- This part joins the lower hand of a two-handed wafer robot to its hollow wrist shaft, and leads the hand's cable, wires with an air tube, across.
- Datum: the shaft's top face, on its axis; x points to the wafer.
- The shaft's flange is 47 mm across, with four M3 threads on a 32 mm circle, at 45° to x, and a cable hole at x = -18 mm. A ball bearing, 24 mm outside, lies flush in its top and must not lift out. The upper hand's shaft, 18 mm thick, turns inside.
- The gripper's case, 82 mm wide, rests 13.5 mm above the datum from x = 24 mm on. Its M4 screws come from above at x 33 and 55, y ±33 mm. The cable enters it between x 38 and 60 mm.
- A lid with a seal lies 23 mm above the datum, behind the case. Its M2 screws come from above at x 17, y ±34 mm and at x -35, y 0 mm.
- Room: a standing ring 2 mm below the datum, and a radius of 95 mm.
- Load: 1.1 kg within 350 mm, at 46 m/s² with gravity; 3.8 N m of drive.
- 200 a year.

It hangs at the far end of the arm, so it should be light, but the wafer's height depends on it. I mill it from 6061 plate as a shallow box, 107 x 80 x 24 mm.

- A recess of 47 mm, 1 mm deep, centres it on the flange and leaves 1 mm to the standing ring.
- The floor over the flange is 5 mm thick. Its 21.5 mm hole clears the inner shaft, yet covers the 24 mm bearing's rim by 1.25 mm and so keeps it in.
- Four M3 screws take the drive: 3.8 / (4 x 0.016) = 59 N each.
- The front steps down to 14.5 mm for the case, with four M4 threads. The worst load, 1.1 x 46 x 0.35 = 18 N m, stresses the step with about 10 MPa.
- A round room of 60 mm lets the cable turn from its 7 mm hole to a channel 26 mm wide, which leads under the case. A thread in the floor holds a cable saddle.
- Three M2 threads in the rim take the lid.
- The front corners swing on a radius of 79 mm, inside the 95 mm.

The part in build123d (millimetres):

```python
"""Lower wrist. The origin lies on the shaft's axis, 26 mm above the shaft's top face, which is at z = -26."""

from dataclasses import dataclass
from math import asin, atan2, cos, hypot, pi, radians, sin
from build123d import *

SADDLE_BASE = 3
OUTER_FLANGE = 47
OUTER_TOP = 75
OUTER_PCD = 32
OUTER_BORE = 21.5
LEAD_WAY = (14.5, 7)
LEAD_HOLE = (-LEAD_WAY[0] - LEAD_WAY[1] / 2, 0)
HAND_Z = 101  # height of the origin, measured from the same level as OUTER_TOP
WRIST_FRONT, WRIST_HALF, WRIST_KNEE, WRIST_LID = 68, 40, 17, 2
WRIST_R, WRIST_Z = {1: 31, -1: 39}, {1: (1, 21), -1: (-27, -3)}
WRIST_SEAT, WRIST_FLOOR, WRIST_ROOM = {1: 3, -1: OUTER_TOP - HAND_Z}, 5, 26
CASE_X = (24, 193)
CASE_HALF = 41
CASE_IN = 0.5
CASE_OUT = 12.5
CASE_ROOM = (38, 160)
METRIC = {2: (0.4, 2.4, 4.4, 3.8, None, 1.5), 2.5: (0.45, 2.9, 5.5, 4.5, None, 2), 3: (0.5, 3.4, 6, 5.5, (5.7, 1.65), 2.5), 4: (0.7, 4.5, 8, 7, (7.6, 2.2), 3),
          5: (0.8, 5.5, 10, 8.5, (9.5, 2.75), 4), 6: (1, 6.6, 11, 10, (10.5, 3.3), 5), 8: (1.25, 9, 15, 13, (14, 4.4), 6)}
Z = Vector(0, 0, 1)
CUT = Mode.SUBTRACT
SIDES = (-1, 1)


@dataclass
class Screws:
    """Like screws that enter at points along way; heads lie sink deep, and the thread begins grip behind the entry."""
    kind: str
    d: float
    length: float
    way: Vector
    points: list
    grip: float = 0
    sink: float = 0

    @property
    def name(self):
        return "Jack post" if self.kind == "Jack" else f"{self.kind} screw M{self.d}x{self.length}"

    def entries(self, at=Pos()):
        return [at * Plane(point, z_dir=-self.way).location for point in self.points]


def about(middle, size):
    return middle - size / 2, middle + size / 2


def ring(pcd, angles, z, at=(0, 0)):
    return [(at[0] + pcd / 2 * cos(radians(a)), at[1] + pcd / 2 * sin(radians(a)), z) for a in angles]


def pairs(places, z):
    """Places on both sides of y = 0."""
    return sorted({(x, side * y, z) for x, y in places for side in SIDES})


def saddles(out, points, length=8):
    """The screws of tie saddles that stand at points of a face."""
    return Screws("Countersunk", 3, length, -out, [tuple(Vector(point) + out * SADDLE_BASE) for point in points], SADDLE_BASE)


FOUR = range(45, 360, 90)
WRIST_LID_SCREWS = {1: Screws("Countersunk", 2, 6, -Z, pairs([(64, 29), (41, 36), (-26, 0)], WRIST_Z[1][1] + WRIST_LID), WRIST_LID),
                    -1: Screws("Countersunk", 2, 6, -Z, pairs([(17, 34), (-35, 0)], WRIST_Z[-1][1] + WRIST_LID), WRIST_LID)}
WRIST_SCREWS = {side: Screws("Cap", 3, length, -Z, ring(pcd, FOUR, WRIST_SEAT[side] + WRIST_FLOOR), WRIST_FLOOR) for side, length, pcd in ((1, 8, 24), (-1, 10, OUTER_PCD))}
CASE_SCREWS = {side: Screws("Cap", 4, 12, side * Z, pairs([(33, 33), (55, 33)], side * CASE_IN), CASE_OUT - CASE_IN, 5.6) for side in SIDES}
WRIST_SADDLE = saddles(Z, [(0, 24.5, WRIST_SEAT[-1] + WRIST_FLOOR)], 6)


def block(x, y, z, mode=Mode.ADD, corner=0, along=Axis.Z):
    """A block over three spans, its edges along one axis rounded."""
    solid = Solid.make_box(*(max(s) - min(s) for s in (x, y, z)), Plane((min(x), min(y), min(z))))
    add(solid.fillet(corner, solid.edges().filter_by(along)) if corner else solid, mode=mode)


def rod(d, start, way, length, mode=Mode.ADD):
    add(Solid.make_cylinder(d / 2, length, Plane(start, z_dir=way)), mode=mode)


def disc(d, z, mode=Mode.ADD, at=(0, 0)):
    rod(d, (*at, min(z)), Z, max(z) - min(z), mode)


def prism(sketch, span, mode=Mode.ADD, plane=Plane.XY):
    extrude(plane.offset(min(span)) * sketch, amount=max(span) - min(span), dir=plane.z_dir, mode=mode)


def polygon(points):
    """A sketch through points; a third number rounds that corner."""
    if sum(a[0] * b[1] - a[1] * b[0] for a, b in zip(points, [*points[1:], points[0]])) < 0:
        points = points[::-1]
    with BuildSketch() as shape:
        Polygon(*(p[:2] for p in points), align=None)
        for x, y, radius in (p for p in points if len(p) == 3):
            fillet(shape.vertices().sort_by_distance((x, y, 0))[0], radius)
    return shape.sketch


def mirrored(points):
    """A polygon from its half on +y."""
    return polygon([*points, *((x, -y, *r) for x, y, *r in points[::-1] if y)])


def drill(profile, places):
    """Holes of one profile (radius, depth) at places."""
    points = [(0, 0, -profile[0][1]), *((r, 0, -depth) for r, depth in profile), (0, 0, -profile[-1][1])]
    tool = Solid.revolve(Face(Wire.make_polygon(points)), 360, Axis.Z)
    add([tool.moved(place) for place in places], mode=CUT)


def clear(screws, *places):
    """Clearance holes, with their counterbores or countersinks."""
    r, bore, head = METRIC[screws.d][1] / 2, METRIC[screws.d][2] / 2, 1.12 * screws.d + screws.sink
    mouth = [(head, 0), (r, head - r)] if screws.kind == "Countersunk" else [(bore, 0), (bore, screws.sink), (r, screws.sink)] if screws.sink else [(r, 0)]
    drill([*mouth, (r, screws.grip)], [entry for at in places or [Pos()] for entry in screws.entries(at)])


def tap(screws, *places, through=0):
    """Tapped holes: through a wall of that thickness, or blind, the thread past the screw's tip and the core hole past the thread."""
    r, pitch = screws.d / 2, METRIC[screws.d][0]
    end = screws.sink + screws.length + 1.5 * pitch
    bottom = [(r, screws.grip + through)] if through else [(r, end), (r - pitch / 2, end), (r - pitch / 2, end + 2 * pitch)]
    drill([(r, screws.grip), *bottom], [entry for at in places or [Pos()] for entry in screws.entries(at)])


def tangent(centre, radius, point, way):
    """Where a line from a point on +y touches a circle about (centre, 0); way is 1 if the point lies ahead of it."""
    angle = atan2(point[1], point[0] - centre) + way * (pi / 2 - asin(radius / hypot(point[0] - centre, point[1])))
    return centre + radius * cos(angle), radius * sin(angle)


def wrist_outline(side, front=WRIST_FRONT):
    with BuildSketch() as outline:
        Circle(WRIST_R[side])
        add(mirrored([tangent(0, WRIST_R[side], (WRIST_KNEE, WRIST_HALF), 1), (WRIST_KNEE, WRIST_HALF), (WRIST_FRONT, WRIST_HALF, 1)]))
        with Locations((front, 0)):
            Rectangle(WRIST_FRONT, 3 * WRIST_HALF, align=(Align.MIN, Align.CENTER), mode=CUT)
    return outline.sketch


def wrist(side, pilot, bore):
    z, floor = WRIST_Z[side], WRIST_SEAT[side] + WRIST_FLOOR
    with BuildPart() as part:
        prism(wrist_outline(side), z)
        block((CASE_X[0], WRIST_FRONT), (-CASE_HALF, CASE_HALF), (0, side * CASE_OUT), CUT)  # step for the gripper case
        disc(2 * WRIST_R[side] - 18, (floor, z[1]), CUT)  # room for the wires
        block((0, WRIST_FRONT - 8), about(0, WRIST_ROOM), (max(floor, side * CASE_OUT + 1.5) if side > 0 else floor, z[1]), CUT, 6)
        if side > 0:
            block((CASE_ROOM[0], WRIST_FRONT - 8), about(0, WRIST_ROOM), z, CUT, 6)
        disc(pilot, (z[0], WRIST_SEAT[side]), CUT)
        disc(bore, z, CUT)
        clear(WRIST_SCREWS[side])
        tap(CASE_SCREWS[side], through=z[1] - CASE_OUT if side > 0 else 0)
        tap(WRIST_LID_SCREWS[side])
    return part.part


with BuildPart() as part:
    add(wrist(-1, OUTER_FLANGE, OUTER_BORE))
    disc(LEAD_WAY[1], WRIST_Z[-1], CUT, LEAD_HOLE)  # for the wires and the tube
    tap(WRIST_SADDLE)

result = part.part
```
